A mower deck rides over humps on plastic rollers beside its round skirt. Design the piece that holds one front roller; the same piece must serve left and right.

From the deck's centre, at the skirt's lower edge:
- Skirt: 329 mm outer radius, upright, 101 mm high. A band 3 mm thick stands out round its lowest 20 mm.
- Roller axis: crosswise, 157 mm ahead and 53 mm up.
- The roller's Ø16 inner sleeve seats against this part 331 mm to the side, on an M10 bolt. The roller is 125 mm in diameter and 64 mm wide, and lies outboard.
- The bolt's nut must be reachable behind the seat.
- Load: 400 N upward at the roller's middle, 32.5 mm outboard of the seat, when one corner rides up.
- Wet clippings, which should be able to fall out.

600 a year.

The roller needs a flat seat standing off a curved wall. I fold a U from 3 mm S235: one face for the roller and two legs that bridge back to the skirt, where they are welded.

The face is 60 × 62 mm with an 11 mm hole at its centre. Because the skirt curves away ahead of the deck, the legs differ: 27.5 mm on the side nearer the deck's middle and 58.3 mm on the other. Each meets the skirt with a plain square cut, with no shaped edge to fit.

At the farther weld the overhung load makes at most 400 × (32.5 + 58.3) = 36 N m. Over the legs' 62 mm height, that is a couple of under 600 N, which the two legs share. The lower edge sits 22 mm up, just clear of the band. Top and bottom stay open, which lets a spanner in and clippings out. The hole is central in the height, so the piece turned over fits the other side. It is tumbled, welded and powder coated.

The part in CadQuery (millimetres):

```python
"""Front roller bracket, placed as on the deck's left.

The origin is where the roller's axis meets the seat, not the deck's centre; x points outward, y to the rear and z up.
"""

from math import sqrt
import cadquery as cq

PLATE = 3
CLEAR = {3: 3.4, 4: 4.5, 5: 5.5, 6: 6.6, 8: 9, 10: 11, 12: 13}  # clearance holes
DECK_R = 329
ROLLER_DY = 157
ROLLER_FACE_X = (331, 355)
ROLLER_BRACKET_W, ROLLER_BRACKET_H = 60, 62

face_x = ROLLER_FACE_X[0]

y, z = ROLLER_BRACKET_W / 2, ROLLER_BRACKET_H / 2
short, long = (sqrt(DECK_R ** 2 - dy ** 2) - face_x for dy in (ROLLER_DY - y, ROLLER_DY + y - PLATE))
bracket = (
    cq.Workplane("XY")
    .polyline([
        (0, -y), (0, y),
        (short, y), (short, y - PLATE),
        (-PLATE, y - PLATE), (-PLATE, PLATE - y),
        (long, PLATE - y), (long, -y),
    ])
    .close()
    .extrude(z, both=True)
)

# inner, then outer radii of the folds
bracket = (
    bracket.edges("|Z")
    .edges(cq.selectors.BoxSelector((-PLATE - 1, -y + 1, -1), (-PLATE + 1, y - 1, 1)))
    .fillet(PLATE)
)
bracket = bracket.faces(">X").edges("|Z").fillet(2 * PLATE)

bracket = bracket.faces(">X").workplane(origin=(0, 0, 0)).hole(CLEAR[10])

result = bracket
```
